- Holds a 12 V battery down on the deck of a mower that works on 40° banks and may roll over.
- Battery: 195 mm long, 130 wide, 155 high, 9.5 kg, with a 3 mm chamfer round its top.
- Terminals: on top, 70 mm to each side of the middle of the length and 40 mm off the middle of the width. The clamp on one reaches to 55 mm from the middle.
- Plates on the deck already stop the battery lengthwise.
- Deck: two M6 threads, 88.5 mm each side of the battery's middle, across its width.
- Shocks of 3 g; damp, some acid.
- 150 needed each year.

The deck's stops hold the battery lengthwise, so one strap over the middle, across the width, does the rest. I use 30 × 3 mm flat bar in S235, bent four times into a hat and drilled. At 3 g the battery pulls with 280 N, which two M6 screws hardly notice.

The strap must keep away from the terminals. At 30 mm wide it ends 15 mm from the middle, 40 mm from the nearest clamp.

Inside, it is 131 mm wide and 155 mm high: half a millimetre of play at each side, and contact on top. The bends have a 4 mm inside radius, which passes over the battery's chamfered edge. Each foot is 32 mm long, with a 6.6 mm hole 12 mm from its end, so a socket fits beside the battery. Powder coating covers it all over.

The model, in CadQuery:

```python
"""Battery strap."""

import cadquery as cq

CLEAR = {3: 3.4, 6: 6.6, 8: 9, 10: 11, 12: 13.5, 16: 16.5, 20: 20.5}
STRAP_WIDTH = 30
STRAP_T = 3
STRAP_R = 4
STRAP_FOOT = 32
BATTERY_SIZE = (195, 130, 155)


def both_halves(half):
    return [*half, *((-c[0], *c[1:]) for c in reversed(half))]


def strap_half(size):
    return size[1] / 2 + STRAP_T + 0.5


def strap_holes(size):
    return [k * (strap_half(size) + STRAP_FOOT - 12) for k in (-1, 1)]


size = BATTERY_SIZE

half, height = strap_half(size), size[2] + STRAP_T
outside = both_halves([(-half - STRAP_FOOT, STRAP_T), (-half, STRAP_T), (-half, height)])
inside = both_halves([(-half - STRAP_FOOT, 0), (-half + STRAP_T, 0), (-half + STRAP_T, height - STRAP_T)])

part = cq.Workplane("YZ").polyline([*outside, *reversed(inside)]).close().extrude(STRAP_WIDTH / 2, both=True)

# inner radii of the bends, then the outer ones
part = (
    part.edges("|X")
    .edges(cq.selectors.BoxSelector((-1, -half - 1, 1), (1, half + 1, height - 1)))
    .fillet(STRAP_R)
)
part = (
    part.edges("|X and (>Z or <Z)")
    .edges(cq.selectors.BoxSelector((-1, -half - 1, -1), (1, half + 1, height + 1)))
    .fillet(STRAP_R + STRAP_T)
)

holes = (
    cq.Workplane("XY")
    .pushPoints([(0, y) for y in strap_holes(size)])
    .circle(CLEAR[6] / 2)
    .extrude(STRAP_T)
)

result = part.cut(holes)
```
